Two half collars close round a cable at the back of a data jack. We want a hand-tightened ring that locks them together and drives a cable clamp. 500,000 a year; it is part of the cable's screen.

Distances are from the jack's face. The closed collar is 10.4 in diameter, from y = 25.8 to 31.8. It has a two-start outside thread, pitch 1.3 and lead 2.6, 0.4 high, 0.6 wide at the root and 0.4 at the crest. A shoulder at y = 25.8 ends the travel. The clamp's ring, 10.3 across and 0.7 thick, has its rear face at y = 34.3 when it begins to bite, and must go 0.7 further forward. On thick cable it stays about 1.5 further back. The cable is up to 8.4 mm thick and may be pulled with 50 N. The next jack's centre is 18.5 away.

An inside thread normally needs a core that unscrews, which is slow and dear at this volume. I avoid it by casting the ring in zinc with slots through its wall: the die's halves reach through them and form the thread's flanks. Nickel plating keeps it conducting.

Four rows of five slots, 0.7 wide at 1.3 pitch, follow the thread. Between them stand segments 0.6 wide. They reach in to 10.5 diameter, so they overlap the collar's thread, 11.2 over its crests, by about 0.3 a side. Elsewhere the bore is 11.4 and clears it.

The ring is 13.2 across and 8.5 long, from y = 26.5 to 35. The 0.7 to the shoulder is the clamp's travel. A flange 0.7 thick with a hole of 8.6 pushes the clamp and lets the cable through. The outside tapers slightly and has eight shallow flutes for the fingers.

CAD program (CadQuery, mm):

```python
"""Sleeve."""

from math import asin, pi, radians, tan
import cadquery as cq

DRAFT = 0.5
PLAY = 0.05
EDGE_R = 0.25
SLOPE = tan(radians(DRAFT))
COLLAR_D = 10.4
COLLAR_BORE = 8.6
THREAD_Y = 27.1
THREAD_PITCH = 1.3
LEAD = 2 * THREAD_PITCH  # two starts, so that both half collars are alike
SLEEVE_D, SLEEVE_END, SLEEVE_TAPER, SLEEVE_TURN = 13.2, 35, 0.8, -32
SLEEVE_Y, SLEEVE_BORE, LAND_Z, FLANGE_Y = 26.5, 11.4, 3.1, 34.3
VENT_W, VENT_FROM, VENT_TO, VENT_R, VENTS = 0.7, 1.4, 4.5, 0.25, 5
FLUTE_W, FLUTE_DEPTH, FLUTE_SPREAD, FLUTE_MARGIN = 1.2, 0.1, 24, 1
VENT_Y = THREAD_Y + THREAD_PITCH + LEAD * SLEEVE_TURN / 360


def across(y):
    """The plane square to the axis at y, with x and z as its coordinates; it faces the front."""
    return cq.Workplane("XZ", origin=(0, y, 0))


def sleeve_slabs(first, count, width, floor=0, inset=0):
    """Slabs that follow the thread, in two rows above the axis and two below; their ends are round, or square and inset."""
    middle = (VENT_FROM + VENT_TO) / 2
    rise = LEAD * asin(2 * middle / COLLAR_D) / (2 * pi * middle)
    inner, outer = VENT_FROM + inset, VENT_TO - inset
    outline = [(x, rise * x + edge * width / 2) for x, edge in ((inner, -1), (outer, -1), (outer, 1), (inner, 1), (inner, -1))]
    slabs = cq.Sketch().push([(0, first + n * THREAD_PITCH) for n in range(count)])
    for side in (1, -1):
        slabs = slabs.polygon([(side * x, side * y) for x, y in outline])
    slabs = slabs.reset()
    if not inset:
        slabs = slabs.vertices().fillet(VENT_R).reset()
    upper = cq.Workplane("XY", origin=(0, 0, floor)).placeSketch(slabs).extrude(SLEEVE_D)
    return upper.union(upper.rotate((0, 0, 0), (0, 1, 0), 180))


def sleeve_bore():
    """The bore, less four lands that the slots cut into thread segments, and the hole in the flange that pushes the collet"""
    length = FLANGE_Y - SLEEVE_Y
    crest, hole = COLLAR_D / 2 + PLAY, COLLAR_BORE / 2
    core = (
        cq.Workplane("XY")
        .polyline([(0, SLEEVE_Y), (crest + length * SLOPE, SLEEVE_Y), (crest, FLANGE_Y), (hole, FLANGE_Y), (hole, SLEEVE_END), (0, SLEEVE_END)])
        .close()
        .revolve(360, (0, 0, 0), (0, 1, 0))
    )
    return (
        across(FLANGE_Y)
        .circle(SLEEVE_BORE / 2)
        .extrude(length, taper=-DRAFT)
        .cut(sleeve_slabs(VENT_Y - THREAD_PITCH + (VENT_W + length) / 2, 1, length, LAND_Z, VENT_R + PLAY))
        .union(core)
    )


rear = SLEEVE_D / 2 - (SLEEVE_END - SLEEVE_Y) * tan(radians(SLEEVE_TAPER))
sleeve = (
    cq.Workplane("XY")
    .polyline([(0, SLEEVE_Y), (SLEEVE_D / 2, SLEEVE_Y), (rear, SLEEVE_END), (0, SLEEVE_END)])
    .close()
    .revolve(360, (0, 0, 0), (0, 1, 0))
    .faces(">Y")
    .edges()
    .fillet(EDGE_R)
    .cut(sleeve_bore())
    .cut(sleeve_slabs(VENT_Y, VENTS, VENT_W))
)

# Flutes for the fingers
flute = (
    across(SLEEVE_Y + FLUTE_MARGIN)
    .center(rear - FLUTE_DEPTH, 0)
    .polyline([(0, -FLUTE_W / 2), (FLUTE_W, -FLUTE_W), (FLUTE_W, FLUTE_W), (0, FLUTE_W / 2)])
    .close()
    .extrude(SLEEVE_Y + 2 * FLUTE_MARGIN - SLEEVE_END)
)
for angle in (90, -FLUTE_SPREAD, 0, FLUTE_SPREAD):
    for turn in (angle, angle + 180):
        sleeve = sleeve.cut(flute.rotate((0, 0, 0), (0, 1, 0), turn))

result = sleeve
```
